This ring closes a water-jacketed plasma chamber and carries its quartz window. Datum: chamber axis and the ring's underside; angles anticlockwise from the right, seen from above.

- Below: chamber wall 140/148 mm and jacket 160/164 mm, joined tight. The water between them leaves through this piece. Two upright baffles in that gap, at 24° and 52°, lead the incoming water to the jacket's foot first.
- Roof at height 23, opening 98. Under it lies a gas ring 136 × 3, held by eight M3 on 110, whose 24 nozzles on 126 need even gas.
- Window 118 × 12 at height 36, on an O-ring 102 × 3.53 and a 0.5 shim. Its clamp sits at height 54, with eight M5 on 128, the first at 22.5°.
- On top, at radius 77: water tubes 9.53 at −40° (out) and 38° (in, straight to the jacket); gas tubes 6.35 at 55° and 219°.
- Thermostat: M4, on a flat 22 across, at 90°, height 42.
- Water 3 bar; seal under 200 °C.
- 20 yearly.

The window's seal sits over a plasma, so I bring the leaving water to it. A channel 6 mm wide and 35 mm high runs 322° round the ring at radius 77, open to the gap between the walls below. With a cover strip from 66° to 379°, which leaves the first end open, most of the water has to travel round to the outlet at −40°. The channel's rounded far end stays open too, with 14 mm² against 87 mm² at the first: a little water enters there and flushes the 59° past the outlet, where it would otherwise stand still. The inlet at 38° lies in the gap between the channel's ends.

Gas enters a gallery between 120 and 132 mm diameter, 4 mm high, which feeds all the nozzles. Slanted 2.5 mm drillings join it to the gas tubes' sockets and pass the water channel with about 3.5 mm of metal between. I drill them from below, through the gallery: from the top the drill would cut 0.5 mm into the socket's rim.

The O-ring groove is 2.2 mm deep. With the shim that leaves 2.7 mm for a 3.53 mm cord, a squeeze of 24%.

I turn the ring from hollow 304L bar, 175 mm outside, which welds to both walls. Channel, sockets, threads and slanted ways follow in two five-axis set-ups, one from each face.

The model, in FreeCAD:

```python
"""Top flange. Heights are over the floor: the ring's underside, the brief's datum, lies at z = 1380.
All the jacket's water leaves through its channel and the outlet at -40 degrees, and cools the roof, the gas ring and the window's seal."""

from math import cos, radians, sin
import FreeCAD as App
import Part
from FreeCAD import Vector

BORE, LINER_D = 140, 148
JACKET_BORE = 160
WALL_TOP = 1380
CHAMBER_TOP = 1434
TOP_D = 175
ROOF, APERTURE = 1403, 98
WINDOW_SEAT = 1416
WINDOW_D = 118
CLAMP_PCD = 128
GAS_RING_SCREWS = (110, 8)
GALLERY = (120, 132)
ROOF_CHANNEL = (57, 379)
ROOF_CHANNEL_TOP = 1415
WINDOW_THERMOSTAT_Z, WINDOW_THERMOSTAT_PAD = 1422, (22, 1)  # spot face in the back of the top flange, level with the window
RISER_R, WATER_ANGLES, GAS_ANGLE, SPARE_ANGLE = 77, (-40, 38), 55, 219
WINDOW_GROOVE, GALLERY_H, GAS_DRILL, WATER_DRILL = (102, 112, 2.2), 4, 2.5, 5  # for an O-ring 102 x 3.53
SOCKET, WATER_SOCKET, GAS_SOCKET = 5, 9.6, 6.4  # depth and bores for the tubes in the top flange
BACK = Vector(0, 1, 0)
FRONT = Vector(0, -1, 0)
UP = Vector(0, 0, 1)
DOWN = Vector(0, 0, -1)


def polar(r, angle, z=0):
    return Vector(r * cos(radians(angle)), r * sin(radians(angle)), z)


def circle(d, count, z=0, start=0):
    return [polar(d / 2, start + 360 * k / count, z) for k in range(count)]


def arc(r, start, end, centre):
    return Part.Arc(*[centre + polar(r, angle) for angle in (start, (start + end) / 2, end)]).toShape()


def holes(d, depth, points, along):
    return [Part.makeCylinder(d / 2, depth, p, along) for p in points]


def turned(*profile):
    """Revolves a closed list of (diameter, z) about the z axis."""
    points = [Vector(d / 2, 0, z) for d, z in profile]
    section = Part.Face(Part.makePolygon(points + points[:1]))
    return section.revolve(Vector(0, 0, 0), UP, 360)


GAS_WAYS = [(polar(RISER_R, angle, CHAMBER_TOP - SOCKET + 1), polar(sum(GALLERY) / 4, angle, ROOF + GALLERY_H / 2)) for angle in (GAS_ANGLE, SPARE_ANGLE)]
WINDOW_THERMOSTAT_AT = Vector(0, TOP_D / 2 - WINDOW_THERMOSTAT_PAD[1], WINDOW_THERMOSTAT_Z)
TOP_FLANGE_THREADS = [(5, 13, circle(CLAMP_PCD, 8, CHAMBER_TOP, 22.5), DOWN), (3, 7, circle(*GAS_RING_SCREWS, ROOF), UP), (4, 9, [WINDOW_THERMOSTAT_AT], FRONT)]

inner, outer, groove = *WINDOW_GROOVE[:2], WINDOW_SEAT - WINDOW_GROOVE[2]
flange = turned((BORE, WALL_TOP), (TOP_D - 3, WALL_TOP),
                (TOP_D, WALL_TOP + 1.5), (TOP_D, CHAMBER_TOP - 3), (TOP_D - 6, CHAMBER_TOP), (WINDOW_D + 0.6, CHAMBER_TOP), (WINDOW_D + 0.6, WINDOW_SEAT), (outer, WINDOW_SEAT), (outer, groove), (inner, groove),
                (inner, WINDOW_SEAT), (APERTURE, WINDOW_SEAT), (APERTURE, ROOF), (GALLERY[0], ROOF), (GALLERY[0], ROOF + GALLERY_H), (GALLERY[1], ROOF + GALLERY_H), (GALLERY[1], ROOF), (BORE, ROOF))

cuts = []
for thread in TOP_FLANGE_THREADS:
    cuts += holes(*thread)
water = [polar(RISER_R, angle, CHAMBER_TOP) for angle in WATER_ANGLES]
cuts += holes(WATER_SOCKET, SOCKET, water, DOWN)
cuts += holes(WATER_DRILL, CHAMBER_TOP - WALL_TOP, water, DOWN)

start, end = ROOF_CHANNEL
channel_r = (JACKET_BORE - LINER_D) / 4
centre = Vector(0, 0, WALL_TOP)
channel = Part.Wire([
    arc(RISER_R + channel_r, start, end, centre),
    arc(channel_r, end, end + 180, polar(RISER_R, end, WALL_TOP)),
    arc(RISER_R - channel_r, end, start, centre),
    arc(channel_r, start + 180, start + 360, polar(RISER_R, start, WALL_TOP)),
])
cuts.append(Part.Face(channel).extrude(UP * (ROOF_CHANNEL_TOP - WALL_TOP)))

for mouth, gallery in GAS_WAYS:
    cuts += holes(GAS_SOCKET, SOCKET, [Vector(mouth.x, mouth.y, CHAMBER_TOP)], DOWN)
    cuts += holes(GAS_DRILL, (gallery - mouth).Length, [mouth], gallery - mouth)
cuts += holes(*WINDOW_THERMOSTAT_PAD, [WINDOW_THERMOSTAT_AT], BACK)

result = flange.cut(cuts).removeSplitter()
Part.show(result)
```
